The part grips one blade of a plug-in electricity meter and carries 200 A, at no more than 3.5 A/mm2. The blade is 19 mm wide and 2.4 mm thick, and comes straight down with its centre about 1 mm off the part's own along the blade's width.

The part stands on a flat aluminium tongue with an M6 bolt through it. Two 3.1 mm holes in the tongue lie 7.5 mm each side of the bolt, along the blade's width, to keep the part square. The meter's base is 36 mm above the tongue.

Inside, on the part's floor, sits a steel spring 15.2 mm wide and 20 mm long. Its two legs press inward about 22 mm above the tongue. A nut with a 7.6 mm square neck, 2.2 mm long, holds both and must not turn. Expect warm joints, 10 kA faults and repeated plugging. We need 400,000 a year.

Current sets the section. I fold 1.52 mm copper into a channel 22 mm long, with walls that curl over into two leaves hanging down inside. A 1.6 mm slit splits walls and leaves into pairs, so four contacts follow the blade separately. Beside the slit the walls keep 2 x 1.52 x 20.4 = 62 mm2, or 3.2 A/mm2.

The leaves stand 2.0 mm apart as formed, so a 2.4 mm blade always spreads them against the spring. The round curls lead it in. Current runs up the walls, down the leaves and up again through the blade. In a fault the blade pushes the leaves away harder than the walls push them in, so the spring must be strong enough to hold them on the blade. At 32 mm high the jaw stays 4 mm below the meter.

Two 3 mm pegs, half-sheared 0.9 mm out of the floor, key it to the tongue. A 7.8 mm square hole holds the nut's neck. All this comes from press tools, worth having at this number, and the jaw is tinned against the aluminium.

The model, in FreeCAD:

```python
"""Jaw."""

import math

import FreeCAD as App
import Part
from FreeCAD import Vector

PLAY = 0.2
CUT = 0.1
JAW_GAP = 2  # as formed; the spring closes an empty jaw to 1.5
JAW_T, JAW_W, JAW_L, JAW_H = 1.52, 19, 22, 32  # 3.2 A/mm2 beside the slit
LEAF_END, JAW_SLIT, SLIT_FROM = 15, 1.6, 14
PEG_D = 3
PEG_H = 0.9
PEG_Y = 7.5
NECK_W = 7.6
NECK_R = 0.8
SIDES = (-1, 1)

CURL_Z = JAW_H - (JAW_W - JAW_GAP) / 4


def neck_hole():
    w = NECK_W + PLAY
    hole = Part.makeBox(w, w, JAW_T, Vector(-w / 2, -w / 2, 0))
    corners = [e for e in hole.Edges if abs(e.Vertexes[0].Z - e.Vertexes[1].Z) > JAW_T / 2]
    return hole.makeFillet(NECK_R, corners)


wall, leaf = (JAW_W - JAW_T) / 2, (JAW_GAP + JAW_T) / 2
bend = 1.5 * JAW_T
bend_x, bend_z = wall - bend, JAW_T / 2 + bend


def point(x, z):
    return Vector(x, -JAW_L / 2, z)


def line(a, b):
    return Part.LineSegment(a, b).toShape()


def half(s, d):
    """One side of the bent sheet from base to leaf end, d outside its middle line."""
    r = bend + d
    k = r * math.sqrt(0.5)
    curl_x, curl_r = (wall + leaf) / 2, (wall - leaf) / 2 + d
    return [
        Part.Arc(
            point(s * bend_x, bend_z - r),
            point(s * (bend_x + k), bend_z - k),
            point(s * (wall + d), bend_z),
        ).toShape(),
        line(point(s * (wall + d), bend_z), point(s * (wall + d), CURL_Z)),
        Part.Arc(
            point(s * (wall + d), CURL_Z),
            point(s * curl_x, CURL_Z + curl_r),
            point(s * (leaf - d), CURL_Z),
        ).toShape(),
        line(point(s * (leaf - d), CURL_Z), point(s * (leaf - d), LEAF_END)),
    ]


def skin(d):
    """One face of the bent sheet, from the left leaf end to the right one."""
    z = JAW_T / 2 - d
    base = line(point(-bend_x, z), point(bend_x, z))
    return half(-1, d)[::-1] + [base] + half(1, d)


left_end, right_end = [
    line(
        point(s * (leaf - JAW_T / 2), LEAF_END),
        point(s * (leaf + JAW_T / 2), LEAF_END),
    )
    for s in SIDES
]
profile = Part.Wire(skin(JAW_T / 2) + [right_end] + skin(-JAW_T / 2)[::-1] + [left_end])
jaw = Part.Face(profile).extrude(Vector(0, JAW_L, 0))

# split leaves give four contacts
r = JAW_SLIT / 2
low_l = Vector(-JAW_W, -r, SLIT_FROM + r)
low_r = Vector(-JAW_W, r, SLIT_FROM + r)
top_l = Vector(-JAW_W, -r, JAW_H + 1)
top_r = Vector(-JAW_W, r, JAW_H + 1)
slit = Part.Wire([
    Part.Arc(low_l, Vector(-JAW_W, 0, SLIT_FROM), low_r).toShape(),
    line(low_r, top_r),
    line(top_r, top_l),
    line(top_l, low_l),
])
jaw = jaw.cut(Part.Face(slit).extrude(Vector(2 * JAW_W, 0, 0)))
jaw = jaw.cut(neck_hole())

for s in SIDES:  # half-sheared pegs
    jaw = jaw.fuse(Part.makeCylinder(PEG_D / 2, PEG_H, Vector(0, s * PEG_Y, -PEG_H)))
    jaw = jaw.cut(
        Part.makeCylinder((PEG_D - CUT) / 2, PEG_H, Vector(0, s * PEG_Y, JAW_T - PEG_H))
    )

result = jaw.removeSplitter()
Part.show(result)
```
